We need the piece that joins a robot's hollow roll shaft to the output cup of its gear, and pulls the shaft's two bearings together. Zero is the cup's face, and distances run forward from it.

- The cup's boss is 76 mm across, with twelve M4 clearance holes on a 66 mm circle and a 4 mm pin on the same circle. The cup must be centred on the shaft.
- The shaft's end face lies at 9, with matching threads and the pin.
- The rear bearing's inner ring, 80 mm in bore, starts at 6. A shim of about 1.8 mm, 80 mm in bore and 85 mm outside, goes behind it, on the cup's side, and sets the preload of 1 kN.
- A lip seal for an 85 mm shaft runs near zero.
- A fixed tube of 54 mm passes through the middle. The O-ring round it lies in a recess in the shaft's end face, 57.2 mm across and 2.7 mm deep, which the piece must close.

Peak torque is 210 N m, at up to 50 rpm, in grease. Plan for 300 pieces a year.

One ring does four jobs: it clamps, centres, seals and passes torque. All its faces must run true to each other, so it is turned from C45. The seal's lip moves at only 0.22 m/s (50 rpm on 85 mm), which plain steel bears without hardening.

Toward the cup, a rim 2 mm deep and 76 mm in bore centres the boss. The outside is the 85 mm seal land.

Toward the shaft, the ring steps down to 79.97 mm at 4.2 and ends at 9, against the shaft's end. The step takes the shim, and the narrower part slides into the shim and the first 3 mm of the bearing, which keeps the ring concentric. The screws pull the step against the shim, and so load the bearing by exactly the shim's excess.

The 54.4 mm bore clears the fixed tube, and is small enough for the end face to keep the O-ring in its 57.2 mm recess. That leaves 12.8 mm of wall for the twelve 4.5 mm screw holes. A reamed 4 mm hole takes the pin.

The model, in CadQuery:

```python
"""Roll shaft end ring."""

import cadquery as cq

LEAD = 0.5  # lead-in chamfers
CLEARANCE = 4.5  # ISO 273, medium, for M4
SLIDE = 0.03
OUTPUT_D, OUT_PCD, OUT_COUNT = 76, 66, 12  # output of the J4 reducer
TAIL_BEARING = (80, 100, 10)
PRELOAD_SHIM = 1.8
TAIL_SEAL = (85, 100, 7)
GUARD_D = 54

END_RING_T = 6
END_RING_SPIGOT = 3
DOWEL_D = 4

ROLL_TAIL = END_RING_T + END_RING_SPIGOT
GUARD_ROOM = GUARD_D + 0.4
SHIM_SEAT = END_RING_T - PRELOAD_SHIM

bore_r = GUARD_ROOM / 2
output_r = OUTPUT_D / 2
seal_r = TAIL_SEAL[0] / 2
bearing_r = (TAIL_BEARING[0] - SLIDE) / 2

# Half section as (radius, level) corners
END_RING = [
    (bore_r, LEAD),
    (bore_r + LEAD, 0),
    (output_r, 0),
    (output_r, -2 + LEAD),
    (output_r + LEAD, -2),
    (seal_r - LEAD, -2),
    (seal_r, -2 + LEAD),
    (seal_r, SHIM_SEAT),
    (bearing_r, SHIM_SEAT),
    (bearing_r, ROLL_TAIL - LEAD),
    (bearing_r - LEAD, ROLL_TAIL),
    (bore_r + 0.3, ROLL_TAIL),
    (bore_r, ROLL_TAIL - 0.3),
]

end_ring = cq.Workplane("XZ").polyline(END_RING).close().revolve(360, (0, 0, 0), (0, 1, 0))

# Screws
end_ring = (
    end_ring.faces(">Z")
    .workplane(origin=(0, 0, 0))
    .polarArray(OUT_PCD / 2, 180 / OUT_COUNT, 360, OUT_COUNT)
    .hole(CLEARANCE)
)

# Dowel
end_ring = (
    end_ring.faces(">Z")
    .workplane(origin=(0, 0, 0))
    .pushPoints([(OUT_PCD / 2, 0)])
    .hole(DOWEL_D)
)

result = end_ring
```
